Collects torque from three planets and delivers it to a keyed hub. Heights start at the end face that meets the carrier's cheek.
- Planets: tips 26.1 mm, 20 wide, a 1 mm washer at each end, 0.3 play, at radius 20.25, 120° apart. Their 8.02 mm pins are pressed in beyond them.
- Sun gear, 18 mm across, up to 22.2 on the centreline.
- Cheek: three M5 x 12 screws with 3 mm grip, on a 44 circle between the planets.
- Bearing 25 x 47 x 12 from 45.15, on a 0.5 shim, held by a 25 mm circlip.
- Driven hub: 20 mm bore, up to 45 long, key 6 x 6 x 36, M6 end screw. Shaft tip at 111.65.
- Housing bore round the carrier: 62 mm, up to 38.65.
- Peak 189 N·m; 1,020 N radial at 87.7; 850 N axial inwards.
- 600 rpm, in grease; 1,500 a year.

A shaft joined to a separate carrier would need a joint good for 189 N·m in very little room, so I make both in one piece from tempered 42CrMo4 bar, turned, milled and ground.

The carrier is 60 mm across. Three windows, 28 wide and 22.3 high, clear the planet tips by 0.95 mm and leave three webs for the cheek's screws. Pin bores are 6 mm deep with a 5 mm vent behind, so each pin has a floor to stop on and can be pushed out again. They are fine bored true to the journal.

A 31 mm shoulder backs only the bearing's inner ring. The 25.01 mm journal has a grinding relief and a circlip groove. At the keyway's inner end 16.5 mm of depth remains, and peak shear there is about 214 MPa.

CAD program (build123d, mm):

```python
"""Output shaft."""

import math
from build123d import *

EDGE = 0.3  # broken edges
LEAD = 0.5  # lead-in chamfers
REAR_H = 65
RING_H = 35
FRONT_H = 26
PILOT_H = 4
PRESS = 0.02
BEARING_GRIP = 0.01  # journals about k5, housing seats about M7
M5, M6 = 5, 6
PITCH = {M5: 0.8, M6: 1}
DRILL_POINT = 140
TAP_RUN_OUT = 3  # pitches of drilled hole under a blind thread
MODULE = 0.9
SUN_TEETH, PLANET_TEETH, PLANETS = 18, 27, 3
ORBIT_R = MODULE * (SUN_TEETH + PLANET_TEETH) / 2
PLANET_W, PLANET_FLOAT = 20, 0.3
PIN_HOLE_D = 8
PIN_VENT_D = 5
PIN_SEAT = 6
WASHER_T = 1
OUT_BEARING = dict(bore=25, d=47, w=12, corner=0.6, ball=6.35, balls=10, seal=44)
OUT_CLIP = dict(groove=23.9, slot=1.3, t=1.2, lug=4.4, back=3, hole=2, gap=4.2)
SHAFT_D, SHAFT_OUT, SHAFT_CHAMFER = 20, 57, 1
SHOULDER_H, SHOULDER_CONE = 5.5, 2
END_MOUTH_D = 7.5
END_THREAD, CENTRE_ANGLE = 16, 60
KEY_W, KEY_L, KEY_FROM_TIP = 6, 36, 6
KEYWAY_W, KEYWAY_L, KEYWAY_DEPTH = KEY_W - PRESS, KEY_L + 0.2, 3.5  # 6 P9
BEARING_SUNK = 1.5  # below the pilot's rim
SHIM_T = 0.5
ABUTMENT_D, ABUTMENT_R = 31, 2  # backs the shim and the inner ring only
RELIEF_W, RELIEF_DEPTH = 1.5, 0.25  # run-out for the grinding wheel
CARRIER_D, CARRIER_T, CARRIER_BORE, SUN_RECESS = 60, 7.5, 25, 1
WINDOW_W, WINDOW_H = 28, PLANET_W + 2 * WASHER_T + PLANET_FLOAT
CHEEK_PCD = 44
CHEEK_THREAD = 11
WEB_ANGLE = 180 / PLANETS
RING_Z = REAR_H
FRONT_Z = RING_Z + RING_H
FACE_Z = FRONT_Z + FRONT_H
TIP_Z = FACE_Z + SHAFT_OUT
KEY_Z = TIP_Z - KEY_FROM_TIP - KEY_L / 2
OUT_CLIP_Z = FACE_Z + PILOT_H - BEARING_SUNK
OUT_BEARING_Z = OUT_CLIP_Z - OUT_BEARING["w"]
SHIM_Z = OUT_BEARING_Z - SHIM_T
PLANET_Z = RING_Z + (RING_H - PLANET_W) / 2
CARRIER_Z = PLANET_Z - (WINDOW_H - PLANET_W) / 2
SHAFT_L = TIP_Z - CARRIER_Z
ON_BASE = (Align.CENTER, Align.CENTER, Align.MIN)


def polar(radius, degrees):
    return radius * math.cos(math.radians(degrees)), radius * math.sin(math.radians(degrees))


def circle_of(count, diameter, start=0):
    """Evenly spaced points on a pitch circle."""
    return [polar(diameter / 2, start + k * 360 / count) for k in range(count)]


PIN_HOLES = circle_of(PLANETS, 2 * ORBIT_R)
CHEEK_HOLES = circle_of(PLANETS, CHEEK_PCD, WEB_ANGLE)


def chamfered(corners):
    """The points (diameter, z) of a turned outline; a third number chamfers that square corner."""
    points = []
    for k, (d, z, *size) in enumerate(corners):
        if not size:
            points.append((d, z))
            continue
        for other in (corners[k - 1], corners[(k + 1) % len(corners)]):
            share = size[0] / math.hypot((other[0] - d) / 2, other[1] - z)
            points.append((d + (other[0] - d) * share, z + (other[1] - z) * share))
    return points


def half_section(*corners):
    """The sketch that a turned piece is revolved from."""
    with BuildSketch(Plane.XZ) as section:
        with BuildLine():
            Polyline(*[(d / 2, z) for d, z in chamfered(corners)], close=True)
        make_face()
    return section.sketch


def circles_at(builder, z):
    return builder.edges().filter_by(GeomType.CIRCLE).filter_by_position(Axis.Z, z - 0.01, z + 0.01)


def point_length(d, angle=DRILL_POINT):
    return d / 2 / math.tan(math.radians(angle / 2))


def tap_drill(thread, depth):
    """Diameter and full depth of the hole under a blind thread."""
    return thread - PITCH[thread], depth + TAP_RUN_OUT * PITCH[thread]


def tapped_hole(thread, depth):
    """A hole from z = 0 along +z, tapped over a deeper drilled core."""
    core, drilled = tap_drill(thread, depth)
    with BuildPart() as hole:
        revolve(half_section((0, 0), (thread, 0), (thread, depth), (core, depth), (core, drilled), (0, drilled + point_length(core))), Axis.Z)
    return hole.part


def groove(d, clip, z):
    """The corners of a circlip's or O-ring's groove in the diameter d, going up from z."""
    return [(d, z), (clip["groove"], z), (clip["groove"], z + clip["slot"]), (d, z + clip["slot"])]


def relief(d, z):
    """The corners of a grinding relief at a journal's shoulder, going up from z."""
    return [(d - 2 * RELIEF_DEPTH, z), (d - 2 * RELIEF_DEPTH, z + RELIEF_W), (d, z + RELIEF_W)]


journal_d, back_z = OUT_BEARING["bore"] + BEARING_GRIP, WINDOW_H + CARRIER_T
seat_z, shoulder_z = SHIM_Z - CARRIER_Z, FACE_Z + SHOULDER_H - CARRIER_Z
end_thread, web_thread = tapped_hole(M6, END_THREAD), tapped_hole(M5, CHEEK_THREAD)
with BuildPart() as shaft:
    revolve(half_section(
        (0, WINDOW_H + SUN_RECESS), (CARRIER_BORE, WINDOW_H + SUN_RECESS), (CARRIER_BORE, 0, EDGE), (CARRIER_D, 0, EDGE), (CARRIER_D, back_z, LEAD),
        (ABUTMENT_D, back_z), (ABUTMENT_D, seat_z), *relief(journal_d, seat_z), *groove(journal_d, OUT_CLIP, OUT_CLIP_Z - CARRIER_Z),
        (journal_d, shoulder_z), (SHAFT_D, shoulder_z + SHOULDER_CONE), (SHAFT_D, SHAFT_L, SHAFT_CHAMFER), (0, SHAFT_L)), Axis.Z)
    fillet(circles_at(shaft, back_z).sort_by(SortBy.RADIUS)[0], ABUTMENT_R)
    # Windows for the planets leave three webs
    with BuildSketch():
        with PolarLocations(ORBIT_R + WINDOW_W / 2, PLANETS):
            SlotCenterToCenter(WINDOW_W, WINDOW_W)
    extrude(amount=WINDOW_H, mode=Mode.SUBTRACT)
    # Stepped bores for the pins and threads for the cheek
    with Locations(Plane.XY.offset(WINDOW_H).reverse()), Locations(*PIN_HOLES):
        CounterSinkHole(PIN_HOLE_D / 2, PIN_HOLE_D / 2 + EDGE, PIN_SEAT, 90)
        Hole(PIN_VENT_D / 2, CARRIER_T)
    with Locations(*CHEEK_HOLES):
        add(web_thread, mode=Mode.SUBTRACT)
    # Tapped centre hole
    with Locations(Plane.XY.offset(SHAFT_L).reverse()):
        add(end_thread, mode=Mode.SUBTRACT)
        Cone(END_MOUTH_D / 2, 0, point_length(END_MOUTH_D, CENTRE_ANGLE), align=ON_BASE, mode=Mode.SUBTRACT)
    # Keyway
    with BuildSketch(Plane.YZ.offset(SHAFT_D / 2)):
        with Locations((0, KEY_Z - CARRIER_Z)):
            SlotOverall(KEYWAY_L, KEYWAY_W, rotation=90)
    extrude(amount=-KEYWAY_DEPTH, mode=Mode.SUBTRACT)

result = shaft.part
```
